At the end of each arm of a survey drone, one housing holds the motor, its drive electronics and a lamp, and the same piece serves upright and upside down, 480 a year. With x outward from the motor's axis and z from the arm's axis toward the motor, the motor sits on z = 16 with four M4 screws on a 40 mm circle, a 24 mm pilot 1 mm high and three leads at x = 30, 6 mm apart; a 26 mm tube ends at x = -48, with 2.4 mm rivets at -62 and -78. The drive board, 70.5 x 46 x 1.6 mm, reaches from x = -35.5 to 35 and is only 31 mm wide beyond x = 26; it screws on with M2.5 at (-29,±18.5) and (22,±18.5) and sheds its heat through a 3.5 mm pad to be squeezed by 0.5 mm, a cover closes the far side at z = -15 with M2.5 screws at (-41,±21) and (31,±21), and the lamp's 9.8 mm shank enters at x = 44. Thrust is 75 N, peak torque 3 N m, outdoors.

The housing is also the heat sink, so I mill it from 6061 aluminium. It measures 92 x 54 x 31 mm without the sleeve and is hollowed from the cover's side.

The pocket leaves a 3 mm floor under the motor and 3 mm side walls. It narrows at the ends, which leaves solid corners for the cover's threads. Four ledges 3 mm below the floor carry the board, and that gap squeezes the 3.5 mm pad by the 0.5 mm asked for.

A sleeve 40 mm long takes the tube, bored to 26.2 mm for a 0.1 mm glue line and flared at its mouth. At its root thrust makes 75 x 48 = 3.6 N m, only about 5 MPa in a 29 mm sleeve, so it can be thin. A 21 mm hole behind the tube passes the wires, and a slot at x = 30 the motor's leads.

Each flank has a shallow recess with three grooves. They leave 1.2 mm of wall at their deepest.

CAD program (build123d, mm):

```python
"""Motor mount."""

import math
from build123d import *

BOND = 0.1  # glue line of the tubes
TUBE_D = 26
LEAD_IN = 0.6
MOUNT_HALF, MOUNT_X, MOUNT_Z, MOUNT_FLOOR = 27, (-48, 44), (-15, 16), 13
MOUNT_EDGE, SLEEVE_D, SLEEVE_L = 4, 29, 40
RIVET_X, RIVET_HOLE = (-62, -78), 2.55  # for 2.4 mm blind rivets, ISO 15977
LID_SCREWS = [(x, y) for x in (-41, 31) for y in (-21, 21)]
MOTOR_SCREWS = [(20, 0), (0, 20), (-20, 0), (0, -20)]
PHASE_X, PHASE_PITCH = 30, 6
DRIVE_Z, DRIVE_SCREWS = 10, [(x, y) for x in (-29, 22) for y in (-18.5, 18.5)]
BEARING_D = 24
BEARING_Z, SPACER_L = (4, 15), 5
PX = (1, 0, 0)
NX = (-1, 0, 0)
PY = (0, 1, 0)
UP = (0, 0, 1)
DOWN = (0, 0, -1)
CUT, KEEP = Mode.SUBTRACT, Mode.INTERSECT
PITCH = {2: 0.4, 2.5: 0.45, 3: 0.5, 4: 0.7, 5: 0.8}
CLEAR = {2: 2.2, 2.5: 2.8, 3: 3.4, 4: 4.5}


def outline(points):
    """A face through the corners (x, y) or (x, y, radius)."""
    corners, edges = [], []
    for k, p in enumerate(points):
        here, r = Vector(*p[:2]), p[2] if len(p) > 2 else 0
        a, b = ((Vector(*q[:2]) - here).normalized() for q in (points[k - 1], points[(k + 1) % len(points)]))
        half = math.radians(a.get_angle(b)) / 2
        reach = r / math.tan(half)
        corners.append([here + a * reach, here + (a + b).normalized() * (r / math.sin(half) - r), here + b * reach] if r else [here])
    for this, following in zip(corners, corners[1:] + corners[:1]):
        if len(this) > 1:
            edges.append(Edge.make_three_point_arc(*this))
        if (following[0] - this[-1]).length > 1e-6:
            edges.append(Edge.make_line(this[-1], following[0]))
    return Face(Wire(edges))


def both(half):
    """The outline that is symmetric about x = 0."""
    return outline(half + [(-p[0], *p[1:]) for p in half[::-1] if p[0]])


def oblong(xs, ys, r=0):
    return outline([(xs[0], ys[0], r), (xs[1], ys[0], r), (xs[1], ys[1], r), (xs[0], ys[1], r)])


def about(middle, half):
    return middle - half, middle + half


def pad(face, span, plane=Plane.XY, mode=Mode.ADD):
    """Extrudes a sketch between two offsets of a plane."""
    extrude(plane.offset(span[0]) * face, amount=span[1] - span[0], dir=plane.z_dir, mode=mode)


def block(xs, ys, zs, r=0, mode=Mode.ADD):
    pad(oblong(xs, ys, r), zs, mode=mode)


def rod(at, along, d, length, mode=Mode.ADD, to=None):
    """A cylinder, or a cone that ends at the diameter `to`."""
    plane = Plane(at, z_dir=along)
    add(Solid.make_cone(d / 2, to / 2, length, plane) if to else Solid.make_cylinder(d / 2, length, plane), mode=mode)


def hole(at, along, d, depth):
    rod(at, along, d, depth, CUT)


def tapped(at, along, m, depth):
    """A blind metric thread, with its tap drill two pitches deeper."""
    hole(at, along, m, depth)
    hole(at, along, m - PITCH[m], depth + 2 * PITCH[m])


def mount_plan(inset=0.0):
    (a, b), y, r = MOUNT_X, MOUNT_HALF - inset, 8 - inset
    return outline([(a + inset, -y, r), (b - 4 - inset, -y, r), (b - inset, -10, 15), (b - inset, 10, 15), (b - 4 - inset, y, r), (a + inset, y, r)])


with BuildPart() as room:
    half = [(-45, 17, 3.5), (-37, 17, 3), (-37, 24, 3.5), (27, 24, 3.5), (27, 17, 3), (39, 17, 3.5)]
    pad(outline(half + [(x, -y, r) for x, y, r in half[::-1]]), (MOUNT_Z[0], DRIVE_Z))
    half = [(-45, 15, 3.5), (-25, 15, 3), (-25, 24, 3.5), (18.6, 24, 3.5), (18.6, 15, 3), (39, 15, 3.5)]
    pad(outline(half + [(x, -y, r) for x, y, r in half[::-1]]), (DRIVE_Z, MOUNT_FLOOR))
with BuildPart() as mount:
    pad(mount_plan(), MOUNT_Z)
    pad(both([(MOUNT_HALF, MOUNT_Z[0]), (MOUNT_HALF, MOUNT_Z[1], MOUNT_EDGE)]), MOUNT_X, Plane.YZ, KEEP)
    rod((MOUNT_X[0], 0, 0), NX, SLEEVE_D, SLEEVE_L)
    add(room.part, mode=CUT)
    hole((MOUNT_X[0], 0, 0), NX, TUBE_D + 2 * BOND, SLEEVE_L)
    rod((MOUNT_X[0] - SLEEVE_L, 0, 0), PX, TUBE_D + 2 * (BOND + LEAD_IN), LEAD_IN, CUT, to=TUBE_D + 2 * BOND)
    hole((MOUNT_X[0], 0, 0), PX, 21, 4)
    hole((MOUNT_X[1], 0, 0), NX, 10, 7)  # lamp
    hole((0, 0, MOUNT_Z[1]), DOWN, BEARING_D + 0.05, SPACER_L - BEARING_Z[0])  # pilot of the motor
    for s in (-1, 1):
        side = Plane((0, s * MOUNT_HALF, 0), x_dir=PX, z_dir=(0, -s, 0))
        pad(oblong((-38, 29), (-11, 11), 4), (0, 0.8), side, CUT)
        for z, half in ((-6.5, 16), (0, 24), (6.5, 16)):
            pad(oblong(about(-3, half), about(z, 1.3), 1.3), (0, 1.8), side, CUT)
    for x in RIVET_X:
        hole((x, -TUBE_D, 0), PY, RIVET_HOLE, 2 * TUBE_D)
    block(about(PHASE_X, 3.5), about(0, PHASE_PITCH + 4), (MOUNT_FLOOR, MOUNT_Z[1]), 3.5, CUT)
    for x, y in MOTOR_SCREWS:
        hole((x, y, MOUNT_FLOOR), UP, CLEAR[4], 5)
    for x, y in DRIVE_SCREWS:
        hole((x, y, DRIVE_Z), UP, 2.5, 8)
    for x, y in LID_SCREWS:
        tapped((x, y, MOUNT_Z[0]), UP, 2.5, 6)

result = mount.part
```
